This part ties the tops of two mast uprights together and holds the upper bearing of the lift's ball screw. Origin: the screw's axis.

The uprights are 100 mm square steel tubes with inner faces at y ±85, covering x −117 to −17, with corners rounded by 12 mm. They run on 64 mm above the plate. The screw is 25 mm thick and is brought in sideways from −x, already fitted with its lower bearing. Its upper bearing has a 68 mm square flange with four 6.6 mm holes on a 70 mm circle, at 45° to the axes, and sits on top. It must lie parallel to the mast's milled underside, and its final place is found by running the nut up to it.

Two rubber buffers with M6 studs, 25 mm across and 20 mm high, hang below at x 14, y ±42. They stop the rising carriage, which can push with 6 kN. It meets them with its nut bracket, which covers x −48 to 45, y ±55. The ball nut is 40 mm thick and stands 15 mm above this bracket. 200 a year, indoors.

Since the screw comes in from the side, the plate can't have a closed hole. A slot 30 mm wide, and 28 mm at its mouth, opens toward −x and ends round the screw's axis.

The plate is 12 mm S235, laser-cut 143 × 170 mm to fit between the uprights, and welded to them. Welding tilts it, so afterwards a seat is sunk 2 mm deep, parallel to the mast's underside. The seat is 72 mm wide and leaves 2 mm beside the bearing's flange. It stays well away from the uprights, where a cutter would foul.

The bearing's four holes are 7.6 mm, 1 mm over the usual clearance for M6, so that it can shift to where the nut puts it.

If all 6 kN came on the buffers, the plate would bend from where the tubes' flat faces end, 43 mm away: 6,000 × 43/3,050 = 85 MPa. Two steel stops take most of it, and they are only 15 mm away. The buffers' M6 threads and the stops' M10 threads lie outside the seat, in full thickness.

The steel stops are there because rubber alone gives too much. When the bracket touches the buffers, the ball nut is 5 mm below the plate, and it is too thick for the slot. 6 kN puts 6 MPa on the buffers, which squeezes rubber by far more than a quarter of its height, so the nut would strike the plate. So the plate has two M10 threads at x −14, y ±44, each for an M10 × 20 cap screw with a nut under its head. These stand 18.4 mm below the plate and stop the bracket once the buffers have given 1.6 mm, which leaves 3.4 mm between ball nut and plate.

The part in OpenSCAD (millimetres):

```openscad
// Head plate.

$fn = 96;
eps = 0.01;

CLEAR_M6 = 6.6;
AXIS_X = 935;  // column and base axis
UPRIGHT = 100;
RAIL_Y = 135;
BLOCK_H = 45;
COLUMN = 200;
CARRIAGE_T = 15;
CARRIAGE_X = AXIS_X - COLUMN / 2 - CARRIAGE_T;
RAIL_X = CARRIAGE_X - BLOCK_H;  // rail seats, and the ball screw's axis
TOP_BUFFERS = [for (y = [-42, 42]) [RAIL_X + 14, y]];
TOP_STOPS = [for (y = [-44, 44]) [RAIL_X - 14, y]];  // steel, met when the upper buffers have given 1.6
SUPPORT_PCD = 70;
SCREW_D = 25;
HEAD_T = 12;
HEAD_X = [670, 813];
HEAD_SEAT = [84, 72, 7];  // the seat: length, width, corner radius
HEAD_SEAT_X = 6;
HEAD_SUNK = 2;
DIAGONALS = [45, 135, 225, 315];

gap = 2 * RAIL_Y - UPRIGHT;

// Places on a bolt circle.
function bolt_circle(d, angles) = [for (a = angles) d / 2 * [cos(a), sin(a)]];

module drill(d, depth, places) {
    for (p = places)
        translate([p[0], p[1], -eps])
            cylinder(d = d, h = depth + 2 * eps);
}

module rounded(length, width, r) {
    offset(r = r)
        square([length - 2 * r, width - 2 * r], center = true);
}

// open toward the front, where the ball screw goes in
difference() {
    translate([(HEAD_X[0] + HEAD_X[1]) / 2 - RAIL_X, 0, 0])
        linear_extrude(HEAD_T)
            rounded(HEAD_X[1] - HEAD_X[0], gap, 3);

    translate([0, 0, -eps])
        linear_extrude(HEAD_T + 2 * eps)
            hull()
                for (x = [-100, 0])
                    translate([x, 0])
                        circle(d = SCREW_D + 5);

    // milled parallel to the mast's underside, well clear of the uprights
    translate([HEAD_SEAT_X, 0, HEAD_T - HEAD_SUNK])
        linear_extrude(HEAD_SUNK + eps)
            rounded(HEAD_SEAT[0], HEAD_SEAT[1], HEAD_SEAT[2]);

    drill(CLEAR_M6 + 1, HEAD_T, bolt_circle(SUPPORT_PCD, DIAGONALS));  // the bearing finds its place with the nut run up to it
    drill(6, HEAD_T, [for (p = TOP_BUFFERS) p - [RAIL_X, 0]]);
    drill(10, HEAD_T, [for (p = TOP_STOPS) p - [RAIL_X, 0]]);  // they keep the ball nut off the plate
}
```
